We need a hanger that holds a floor sensor under the steel base plate of a tape-guided robot. The same piece must carry either a magnetic guide bar (170 wide, 28 high, 150 g) or a tag reader (100 wide, 22 high, 130 g).

Datum: the plate's underside, and the vertical plane of the sensor's mounting face.
- Plate: two tapped M4 holes, 80 mm apart, 17 mm behind the datum plane.
- Sensor: two M4 threads, 80 mm apart, nominally 31 mm below the plate. Its screws come from behind.
- Height must adjust by 5 mm up and down.
- The floor is 70 mm below the plate; stay at least 20 mm above it.

The guide bar reads a weak magnetic field, which the hanger must not disturb. Dry indoor use, light vibration. 300 a year.

The magnetic field rules out mild steel, so the hanger is 2 mm aluminium 5052, laser cut and bent once. With 150 g to carry, 2 mm is ample.

The flange runs 28 mm back under the plate, which leaves 11 mm behind the screw centres. The other leg drops 44 mm, so its edge stays 26 mm above the floor. Both are 130 mm wide and reach 25 mm past the screws on each side, which gives either sensor a broad face to sit against.

The plate holes are plain 4.5 mm. The sensor holes are upright slots of the same width with 10 mm between end centres, which gives the 5 mm each way. At their lowest, the slots still leave about 6 mm of metal below them.

The model, in CadQuery:

```python
"""Sensor hanger."""

import cadquery as cq

SIDES = (1, -1)  # the robot's left, then its right
LIGHT_T = 2  # thickness of the aluminium sheet
HANGER = (130, 28, 44)
HANGER_PITCH = 80
HANGER_SCREW_Y = 17
SENSOR_DROP = 31
CLEAR = {3: 3.4, 4: 4.5, 5: 5.5, 6: 6.6, 8: 9}


def hanger_screws(y):
    return [(s * HANGER_PITCH / 2, y + HANGER_SCREW_Y) for s in SIDES]


width, flange, drop = HANGER
hanger = (
    cq.Workplane("YZ")
    .polyline([
        (0, 0),
        (flange, 0),
        (flange, -LIGHT_T),
        (LIGHT_T, -LIGHT_T),
        (LIGHT_T, -drop),
        (0, -drop),
    ])
    .close()
    .extrude(width / 2, both=True)
)
hanger = hanger.edges(cq.selectors.NearestToPointSelector((0, LIGHT_T, -LIGHT_T))).fillet(LIGHT_T)
hanger = hanger.edges("|X and <Y and >Z").fillet(2 * LIGHT_T)
hanger = (
    hanger.copyWorkplane(cq.Workplane("XY"))
    .pushPoints(hanger_screws(0))
    .hole(CLEAR[4], LIGHT_T)
    .copyWorkplane(cq.Workplane("XZ"))
    .pushPoints([(s * HANGER_PITCH / 2, -SENSOR_DROP) for s in SIDES])
    .slot2D(10 + CLEAR[4], CLEAR[4], 90)
    .cutBlind(-LIGHT_T)
)

result = hanger
```
